- Trim for the end of a barrel-shaped webcam. It hides the openings of a snap-on cap and continues the barrel's outline.
- Datum: the outer face of the cap's flange, which is 24.4 mm across like the barrel; z away from the barrel.
- The cap's stem is 22 mm across up to z = 2.2 and narrows to 21.6 mm at z = 4.8. A shoulder there leads in to a nose 17.8 mm across, which ends at z = 6.
- Two windows, 4 mm wide, cut through stem and shoulder, from 9.2 mm radius outward. Barbs inside them reach 10.4 mm radius.
- It stays on the cap for good, including when the cap is prised off.
- No load beyond handling; 6,000 a year.

The ring only covers and guides the eye, so it is a thin ABS moulding, glued to the cap. It has no snaps of its own that could let go when the cap is prised off.

Outside, it starts flush with the barrel at 24.4 mm and leans in by 1° for the mould, with a 2 mm radius at its end. Inside, it leaves 0.14 mm round the stem for glue and opens slightly at the mouth, so that the glue isn't scraped off. About 1.1 mm of wall remains.

A lip over the cap's shoulder reaches in to 9.0 mm radius. The windows begin at 9.2 mm, so they are hidden from the end as well as from the side. The barbs stay 0.7 mm inside the ring and move freely. At 6.6 mm long, the ring stands 0.6 mm beyond the cap's nose and takes the knocks for it.

CAD program (build123d, mm):

```python
"""End ring."""

import math
from build123d import *

DRAFT = 1
SHELL_R = 12.2
CAP_R, CAP_L, CAP_EYE_R, RING_L, GLUE_GAP = 11, 7, 9, 6.6, 0.14


def slope(height, angle=DRAFT):
    return abs(height) * math.tan(math.radians(angle))


with BuildPart() as ring:
    with BuildSketch(Plane.XZ) as section:
        Polygon((CAP_R + 0.3, 0), (SHELL_R, 0), (SHELL_R - slope(RING_L), RING_L), (CAP_EYE_R + 0.2, RING_L), (CAP_EYE_R, CAP_L - 2.1),
                (CAP_R, CAP_L - 2.1), (CAP_R + GLUE_GAP, 2.2), (CAP_R + GLUE_GAP, 0.3), align=None)
        fillet(section.vertices().group_by(Axis.Y)[-1].sort_by(Axis.X)[-1], 2)
    revolve(axis=Axis.Z)

result = ring.part
```
